Between a thumb knob and the anodised lever that it clamps on a miter gauge, a washer has to spread the force and let the knob turn without marking the lever. The knob's foot is 13 mm across, and its M5 stud reaches 19 mm below that foot. Under the washer, the stud passes a lever 2.5 mm thick with a slot 6 mm wide, then a 3 mm spacer, and screws into a bar 9.4 mm thick, whose underside it must not pass. Fingertips need room above the lever to grip the knob. The clamping force is about 400 N, in dry sawdust. One goes into each of 1,500 gauges a year.

Acetal slides well under a turning knob and is softer than anodised aluminium, so it leaves the lever unmarked. The washer is a plain ring, turned from black rod with parallel faces.

It is 15 mm across, 1 mm beyond the knob's foot all round, and bridges the 6 mm slot. Even with the slot running right across under it, some 70 mm² still bears on the lever: 400 N / 70 mm² is about 6 MPa, which acetal carries easily. The bore is 5.3 mm, a free fit on the stud.

A height of 6 mm does two things. It lifts the knob off the lever for the fingertips, and it sets the stud's depth: 19 − 6 − 2.5 − 3 = 7.5 mm of thread in the bar, ending 1.9 mm above its underside. Both rims have 0.5 mm chamfers.

The model, in CadQuery:

```python
"""Knob washer."""

import cadquery as cq

EDGE = 0.5  # chamfers on edges that a hand meets
CLEAR = {3: 3.4, 4: 4.5, 5: 5.3, 6: 6.6}  # clearance holes, by screw size
COLLAR_D, COLLAR_H = 15, 6

height = COLLAR_H
outside = COLLAR_D
bore = CLEAR[5]

result = (
    cq.Workplane("XY")
    .circle(outside / 2)
    .extrude(height)
    .edges("%CIRCLE")
    .chamfer(EDGE)
    .faces(">Z")
    .workplane()
    .hole(bore)
)
```
